A small worm drive lifts a hinged bar in about four seconds, and this is its wheel. The stainless worm is single-start, right-hand, module 0.6, with a 7.2 mm pitch diameter and a 4.8 degree lead angle; it crosses the wheel's shaft at 90 degrees, 12.6 mm from its axis. One turn of the bar takes 30 turns of the worm.

The shaft is 8 mm across and steps down to 6 mm at a shoulder. Between shaft and wheel sits a bought tolerance ring, 8 x 9 x 5 mm, which slips at 1.3 N m; it must not creep out. Along the shaft there are 6.25 mm of room, between a fixed plastic boss round the 8 mm length and a cam on the 6 mm length. The drive is greased and sealed from the weather, at -10 to 60 °C. Volume is 20,000 a year.

Ratio and centre distance give 30 teeth of module 0.6 on an 18 mm pitch diameter. The teeth are cut straight across at a 4.8 degree helix rather than hollowed round the worm, so the wheel's exact place along the shaft doesn't matter.

At 1.3 N m the tooth force is 1.3 / 0.009 = 144 N. The worm touches a straight-cut tooth only at a spot in the middle of its width, so about twice the tooth's height, 2 x 1.35 = 2.7 mm, carries the force. With a Lewis factor of 0.36, one tooth sees 144 / (2.7 x 0.6 x 0.36) = 247 MPa in bending. Half-hard free-cutting brass yields at about 310 MPa, so it carries that with a quarter to spare, and it runs well against stainless steel. The ring and the floor behind it need 5 + 0.8 = 5.8 mm, so the width uses nearly all the room.

The 9 mm bore takes the tolerance ring and leaves 3.75 mm of brass under the teeth. It is 5.2 mm deep and ends in a floor 0.8 mm thick with a 6.5 mm hole. The floor keeps the ring in at one end, and the boss, 0.2 mm from the wheel's open face, at the other. The floor also meets the shaft's shoulder when the wheel is pressed on, which sets its position.

The blank is turned and bored in one chucking, and the teeth are hobbed on that bore so that they run true to it.

CAD program (CadQuery, mm):

```python
"""Worm wheel."""

import math
import cadquery as cq

MODULE, TEETH, WORM_PITCH_D, GEAR_W, BACKLASH = 0.6, 30, 7.2, 6, 0.06
LEAD, HELIX = math.pi * MODULE, math.degrees(math.atan(MODULE / WORM_PITCH_D))
SHAFT_STEP = 6
WHEEL_BORE = 9
WHEEL_FLOOR = 0.8


def polar(r, angle):
    return r * math.cos(math.radians(angle)), r * math.sin(math.radians(angle))


pitch = MODULE * TEETH / 2
base, tip, root = pitch * math.cos(math.radians(20)), pitch + MODULE, pitch - 1.25 * MODULE
involute = lambda r: math.tan(math.acos(min(base / r, 1))) - math.acos(min(base / r, 1))
half = lambda r: math.degrees((LEAD - 2 * BACKLASH) / 4 / pitch + involute(pitch) - involute(r))
twist = math.degrees(GEAR_W * math.tan(math.radians(HELIX)) / pitch)

teeth = cq.Workplane("XY", origin=(0, 0, -GEAR_W / 2)).moveTo(*polar(root, -twist / 2 - half(root)))
for k in range(TEETH):
    a = 360 * k / TEETH - twist / 2
    teeth = (
        teeth.threePointArc(polar(pitch, a - half(pitch)), polar(tip, a - half(tip)))
        .lineTo(*polar(tip, a + half(tip)))
        .threePointArc(polar(pitch, a + half(pitch)), polar(root, a + half(root)))
        .lineTo(*polar(root, a + 360 / TEETH - half(root)))
    )

wheel = (
    teeth.close()
    .twistExtrude(GEAR_W, twist)
    .faces(">Z")
    .workplane(origin=(0, 0, 0))
    .cboreHole(SHAFT_STEP + 0.5, WHEEL_BORE, GEAR_W - WHEEL_FLOOR)  # its floor keeps the tolerance ring in
    .edges(cq.selectors.NearestToPointSelector((0, 0, GEAR_W / 2)))
    .chamfer(0.2)
)

result = wheel
```
